Two of these close the ends of a welded steel cabinet that carries an instrument desk, so 120 are needed a year. From the outer, front, bottom corner (x inward, y back, z up, in mm), four rails 30 deep and 50 high butt against it at x = 55, at y = 0 to 30 and 370 to 400, z = 0 to 50 and 653 to 703; a bearer 50 wide lies on top at z = 703 from x = 2, with a gusset under it that meets the front down to z = 663, a foot 40 wide and 76 high meets the front from x = 7.5, and two blocks for levelling glides, 34 × 30 and 39 high, stand inside at x = 19, y = 30 and 370. The worst load is 750 N on the desk's front edge, 490 ahead of the cabinet, which presses the bearer onto the front top edge with 750 × 890/400 = 1670 N.

Everything here is welded to flat faces, so the cheek is one 2 mm steel sheet, laser-cut and bent four times, then powder coated with the finished cabinet. At 120 a year that needs no press tool.

The section is a wide C, 400 mm deep and 703 mm high. Its flanges are 55 mm wide, and each ends in a 30 mm lip turned toward the other. The lips are the rails' seats: a rail end 30 mm deep lands on 26 mm of flat sheet instead of on a bare edge. Its outermost 4 mm stands over the round of the bend, and the weld fills that groove. Between them 340 mm stays open, enough to reach in and weld the glide blocks.

The front flange takes the bearer's push: 1670 N on 55 × 2 = 110 mm² is 15 MPa, so thicker sheet would only add weight. Front and back are alike, so the same piece, turned half round, closes the other end.

The model, in OpenSCAD:

```openscad
// Cabinet cheek. The origin is on the outer face, at the bottom, halfway between
// front and back: the front lies at y = -200, and x points inward.

$fn = 96;

desk_d = 890;
desk_h = 750;
desk_t = 25;
cabinet_front = 490;
cabinet_lift = 10;
cheek_w = 55;
cheek_t = 2;
bearer_t = 12;
cabinet_d = desk_d - cabinet_front;
cabinet_top = desk_h - desk_t - bearer_t;
rail_w = 30;

eps = 0.01;

// Closed sheet section, bent with inner radius r; the metal lies inside size.
module folded(size, t, r) {
    difference() {
        offset(r = r + t) offset(delta = -(r + t)) square(size);
        offset(r = r) offset(delta = -(r + t)) square(size);
    }
}

module cabinet_cheek() {
    y = cabinet_d / 2;
    linear_extrude(cabinet_top - cabinet_lift)
        difference() {
            translate([0, -y])
                folded([cheek_w, cabinet_d], cheek_t, cheek_t);
            // opening between the two rails
            translate([cheek_w - cheek_t - eps, rail_w - y])
                square([cheek_t + 2 * eps, cabinet_d - 2 * rail_w]);
        }
}

cabinet_cheek();
```
